- Holds a compressed-air filter regulator on the side of a machine column.
- Datum: the column's mounting face and the regulator's vertical axis, 50 mm out from it.
- Column: two M5 threads, 12 mm to each side of the axis.
- Regulator: body 40 mm square, hanging from its threaded neck, 28 mm across, which is held by a ring nut from above. The body's top lies 32 mm below the M5 threads.
- Load: 0.3 kg, and a hand that leans on the knob with 50 N.
- Indoors, with some condensate. 300 a year.
- Above: the floor of a valve box, 32 mm above the M5 threads.
- The user reaches in under that box, from the side away from the column, to turn the knob, and drops the bowl downward; both ways must stay free.

A shelf and a leg are all this needs: one strip of 2 mm sheet with a single bend. At 300 a year, laser and press brake need no tools of their own.

The leg goes up from the shelf, not down, so nothing stands beside the bowl. The shelf carries the neck in a 28.5 mm hole and ends 20 mm beyond its axis, level with the regulator's body.

The hand decides the thickness. At the bend, 50 N × 50 mm is 2.5 N m on a section 46 mm wide; 2 mm of sheet gives 81 MPa, within DC01's yield. One millimetre would see four times as much and bend for good.

The two screw holes are slots, 10 mm long, so the bracket can shift about 2 mm to either side before it is tightened. Zinc plating keeps the condensate off the steel.

CAD program (FreeCAD, mm):

```python
"""Regulator bracket. Z is up; the column's mounting face lies on y = 58, and the regulator's axis stands at x = 28, y = 108."""

import math
import FreeCAD as App
import Part
from FreeCAD import Vector

SIDES = (-1, 1)
CLEAR = {3: 3.4, 4: 4.5, 5: 5.5, 6: 6.6, 8: 9, 10: 11, 12: 14}
BOSS_Y = 58
REGULATOR_AT = (28, 108, 268)  # on the regulator's axis, at the top of its body
REGULATOR_SCREWS = [(REGULATOR_AT[0] + s * 12, 300) for s in SIDES]
CHASSIS_T = 2
BEND_R = 2


def line(a, b):
    return Part.LineSegment(a, b).toShape()


def arc(a, b, c):
    return Part.Arc(a, b, c).toShape()


def strip(x, y, z, leg, shelf, thickness, radius):
    """The section of a bent sheet, at x: its outer faces meet at y, z, and it reaches up to leg and out to shelf."""
    outer = radius + thickness
    cy, cz = y + outer, z + outer
    diagonal = math.sqrt(0.5)
    return Part.Face(Part.Wire([
        line(Vector(x, y, leg), Vector(x, y, cz)),
        arc(Vector(x, y, cz), Vector(x, cy - outer * diagonal, cz - outer * diagonal), Vector(x, cy, z)),
        line(Vector(x, cy, z), Vector(x, shelf, z)),
        line(Vector(x, shelf, z), Vector(x, shelf, z + thickness)),
        line(Vector(x, shelf, z + thickness), Vector(x, cy, z + thickness)),
        arc(Vector(x, cy, z + thickness), Vector(x, cy - radius * diagonal, cz - radius * diagonal), Vector(x, y + thickness, cz)),
        line(Vector(x, y + thickness, cz), Vector(x, y + thickness, leg)),
        line(Vector(x, y + thickness, leg), Vector(x, y, leg)),
    ]))


def slot(x, y, z, length, d, depth):
    """A slot along x, centred on x, z, that runs from y along +y."""
    r, half = d / 2, (length - d) / 2
    face = Part.Face(Part.Wire([
        line(Vector(x - half, y, z - r), Vector(x + half, y, z - r)),
        arc(Vector(x + half, y, z - r), Vector(x + half + r, y, z), Vector(x + half, y, z + r)),
        line(Vector(x + half, y, z + r), Vector(x - half, y, z + r)),
        arc(Vector(x - half, y, z + r), Vector(x - half - r, y, z), Vector(x - half, y, z - r)),
    ]))
    return face.extrude(Vector(0, depth, 0))


REGULATOR_BRACKET_W, REGULATOR_NECK, REGULATOR_LEG, REGULATOR_SHELF = 46, 28, REGULATOR_SCREWS[0][1] + 8, REGULATOR_AT[1] + 20

x, y, z = REGULATOR_AT
section = strip(x - REGULATOR_BRACKET_W / 2, BOSS_Y, z, REGULATOR_LEG, REGULATOR_SHELF, CHASSIS_T, BEND_R)
bracket = section.extrude(Vector(REGULATOR_BRACKET_W, 0, 0))
bracket = bracket.cut(Part.makeCylinder((REGULATOR_NECK + 0.5) / 2, CHASSIS_T, Vector(x, y, z)))
for screw_x, screw_z in REGULATOR_SCREWS:
    bracket = bracket.cut(slot(screw_x, BOSS_Y, screw_z, 10, CLEAR[5], CHASSIS_T))

result = bracket
Part.show(result)
```
